- Job: base and guide of a ball-screw linear stage. Datum: middle of the underside, z up, y from the motor's end.
- Carriage: runs on two rows of 6.35 mm balls, centres at x ±29.75, z 22.5. Its body is 59 mm wide; its belly, 23 mm wide, reaches down to z 12. A 0.8 mm wire runs beside each row at x ±33.4. Its side seals rub on the rail's top out to x ±34, and its saddle overhangs the rail at z 31 beyond x ±37.
- Travel: the carriage, 100.8 mm long, moves 522.2 mm between stops that stand 12 and 5 mm inside the two ends.
- Machine bed: M6 cap screws at x ±23, y 70 to 570 at 100 mm pitch.
- End pieces: at each end four M4 screws at x ±37.5, z 5.5 and 23.5, and two 4 mm dowels at x ±37.5, z 14.5.
- Sensor track: M2.5 screws into the flanks at y 20, 220, 420 and 620, z 19.
- Load: 400 N down, 25 N m of pitching, about 130 N of vertical load on the worst ball; 2.08 kN pulls at an end piece in a stall.
- Indoors, dusty. 500 a year.

The balls run directly on this part, so it must harden. C45 takes induction hardening in the grooves while the rest stays soft enough for threads. It is milled from drawn channel, then hardened and ground.

- Length: 12 + 522.2 + 100.8 + 5 = 640 mm.
- Channel: 60 mm wide, 0.5 mm clear of the carriage on each side. The floor at z 10.5 leaves 1.5 mm under the belly.
- Grooves: gothic arches of radius 3.3, 0.52 of the ball, so each ball bears at four points. The ends open out over about 5 mm, so the balls take up their preload gradually when the carriage is slid on; in service they never come that far.
- A relief 1.6 mm high at each groove's root gives the wire room. Outside it 7.8 mm of wall remains, but at the rail's ends the upper M4 threads come within 1.3 mm of the relief. So that this thin wall neither hardens nor cracks, the hardening must stop 15 mm short of each end: the M4 holes are 12.1 mm deep, and at the stops the loaded balls are still 17.9 mm or more from the ends.
- Underside: two pads, 0.5 mm proud, carry the rail on the bed, so only they need grinding flat.
- Bed screws: counterbored to z 4.5, which puts the 6 mm heads level with the floor.

The part in build123d (millimetres):

```python
"""Rail."""

import math
from build123d import *

LEAD_IN = 0.5
HOLE_EDGE = 0.3
BED_GAP = 0.5  # only the rail's two pads touch the machine bed
THREAD = {2.5: (0.45, 2.05, 2.9), 3: (0.5, 2.5, 3.4), 4: (0.7, 3.3, 4.5), 5: (0.8, 4.2, 5.5), 6: (1, 5, 6.6)}
DRILL_PAST = 3  # pitches that a blind hole is drilled past its thread
RAIL_L = 640
RAIL_FOOT_W = 86
RAIL_W = 84
RAIL_H = 31
RAIL_STEP_Z = 13
RAIL_FLANK_Z = 27
RAIL_BLEND = 4
RAIL_SHOULDER_ANGLE = 30
RAIL_TOP_X = RAIL_W / 2 - (RAIL_H - RAIL_FLANK_Z) / math.tan(math.radians(RAIL_SHOULDER_ANGLE))
PAD_X = (11, 34.5)
CHANNEL_W = 60
FLOOR_Z = 10.5
FLOOR_FLAT_X = 13
FLOOR_WALL_Z = 14.5
FLOOR_FILLET = 3  # left by the bull nose cutter
BASE_HOLE_X = 23
BASE_HOLE_Y = [70 + 100 * k for k in range(6)]
BASE_CBORE_D = 11
BASE_CBORE_Z = 4.5
FLANK_HOLE_Y = [20 + 200 * k for k in range(4)]
FLANK_HOLE_Z = 19
FLANK_THREAD = 4
END_SCREW_X = 37.5
END_SCREW_Z = (5.5, 23.5)
END_SCREWS = [(s * END_SCREW_X, z) for s in (1, -1) for z in END_SCREW_Z]
END_THREAD = 10
DOWEL_D = 4
DOWELS = [(s * END_SCREW_X, sum(END_SCREW_Z) / 2) for s in (1, -1)]
DOWEL_IN_RAIL = 6
DOWEL_PRESS = 0.02
GUIDE_BALL = 6.35
GUIDE_X, GUIDE_Z = 29.75, 22.5
GROOVE_R, CONTACT_ANGLE = 3.3, 45  # gothic arch, 0.52 of the ball: each ball bears at four points, and its grade sets a light preload
ARCH_SHIFT = Vector(GROOVE_R - GUIDE_BALL / 2, 0).rotate(Axis.Z, CONTACT_ANGLE)  # a flank's centre lies so far behind the ball's
GROOVE_ENTRY = [(3.45, 0), (3.2, 1.5), (3.17, 6)]  # lead-in and crown at each end of a groove: radius, and how far from the end
RELIEF_W, RELIEF_X = 1.6, 34.2  # room for the retaining wire at the groove's root
UNDER = (Align.CENTER, Align.CENTER, Align.MAX)


def facing_motor(y):
    """A face square to the rail that looks toward the motor: its x and y are the stage's x and z."""
    return Plane(origin=(0, y, 0), x_dir=(1, 0, 0), z_dir=(0, -1, 0))


def facing_far(y):
    """A face square to the rail that looks away from the motor: its x and y are the stage's -x and z."""
    return Plane(origin=(0, y, 0), x_dir=(-1, 0, 0), z_dir=(0, 1, 0))


def both_sides(half):
    """A symmetric outline from its right half."""
    return [*half, *((-x, z) for x, z in reversed(half))]


def drilled_depth(size, depth):
    return depth + DRILL_PAST * THREAD[size][0]


def blind_hole(d, depth):
    Cylinder(d / 2, depth, align=UNDER, mode=Mode.SUBTRACT)


def tapped_hole(size, depth):
    blind_hole(size, depth)
    blind_hole(THREAD[size][1], drilled_depth(size, depth))


def chamfered_mouth(d, size=LEAD_IN):
    Cone(d / 2, d / 2 + size, size, align=UNDER, mode=Mode.SUBTRACT)


RAIL_OUTSIDE = [(RAIL_FOOT_W / 2, BED_GAP), (RAIL_FOOT_W / 2, RAIL_STEP_Z), (RAIL_W / 2, RAIL_STEP_Z + (RAIL_FOOT_W - RAIL_W) / 2),
                (RAIL_W / 2, RAIL_FLANK_Z), (RAIL_TOP_X, RAIL_H)]
RAIL_INSIDE = [(CHANNEL_W / 2, RAIL_H), (CHANNEL_W / 2, FLOOR_WALL_Z), (FLOOR_FLAT_X, FLOOR_Z)]


def flank_centres(side, way):
    """Centres of the upper and the lower flank of a ball groove on that side of the stage; way is 1 in the rail, -1 in the carriage."""
    return [(side * (GUIDE_X - way * ARCH_SHIFT.X), GUIDE_Z - up * ARCH_SHIFT.Y) for up in (1, -1)]


def gothic_arch(side, way):
    upper, lower = flank_centres(side, way)
    with BuildSketch() as arch:
        with Locations(upper):
            Circle(GROOVE_R)
        with Locations(lower):
            Circle(GROOVE_R, mode=Mode.INTERSECT)
    return arch.sketch


def groove_entry():
    """What is ground out of a groove's end, which lies on z = 0: the balls take up their preload little by little when the carriage is slid on."""
    with BuildPart() as entry:
        with BuildSketch(Plane.XZ):
            Polygon((0, 0), *((r, -depth) for r, depth in GROOVE_ENTRY), (0, -GROOVE_ENTRY[-1][1]), align=None)
        revolve(axis=Axis.Z)
    return entry.part


pads = [(PAD_X[0], BED_GAP), (PAD_X[0], 0), (PAD_X[1], 0), (PAD_X[1], BED_GAP)]
with BuildPart() as rail:
    with BuildSketch(facing_far(0)) as section:
        Polygon(*both_sides(pads + RAIL_OUTSIDE + RAIL_INSIDE), align=None)
        fillet(section.vertices().filter_by_position(Axis.Y, FLOOR_WALL_Z - 0.1, FLOOR_WALL_Z + 0.1), FLOOR_FILLET)
        fillet(section.vertices().filter_by_position(Axis.Y, RAIL_FLANK_Z - 0.1, RAIL_FLANK_Z + 0.1), RAIL_BLEND)
        with Locations((0, GUIDE_Z)):
            Rectangle(2 * RELIEF_X, RELIEF_W, mode=Mode.SUBTRACT)
        add([gothic_arch(s, 1) for s in (1, -1)], mode=Mode.SUBTRACT)
    extrude(amount=RAIL_L)
    with Locations(*[(s * BASE_HOLE_X, y, FLOOR_WALL_Z) for s in (1, -1) for y in BASE_HOLE_Y]):  # for ISO 4762 M6 into the machine bed
        blind_hole(BASE_CBORE_D, FLOOR_WALL_Z - BASE_CBORE_Z)
        blind_hole(THREAD[6][2], FLOOR_WALL_Z)
    for end in (facing_motor(0), facing_far(RAIL_L)):
        with Locations(end):
            with Locations(*END_SCREWS):
                tapped_hole(4, END_THREAD)
            with Locations(*DOWELS):
                blind_hole(DOWEL_D - DOWEL_PRESS, DOWEL_IN_RAIL)
                chamfered_mouth(DOWEL_D, HOLE_EDGE)
            with Locations((GUIDE_X, GUIDE_Z), (-GUIDE_X, GUIDE_Z)):
                add(groove_entry(), mode=Mode.SUBTRACT)
    with Locations(*[Plane((s * RAIL_W / 2, y, FLANK_HOLE_Z), z_dir=(s, 0, 0)) for s in (1, -1) for y in FLANK_HOLE_Y]):
        tapped_hole(2.5, FLANK_THREAD)

result = rail.part
```
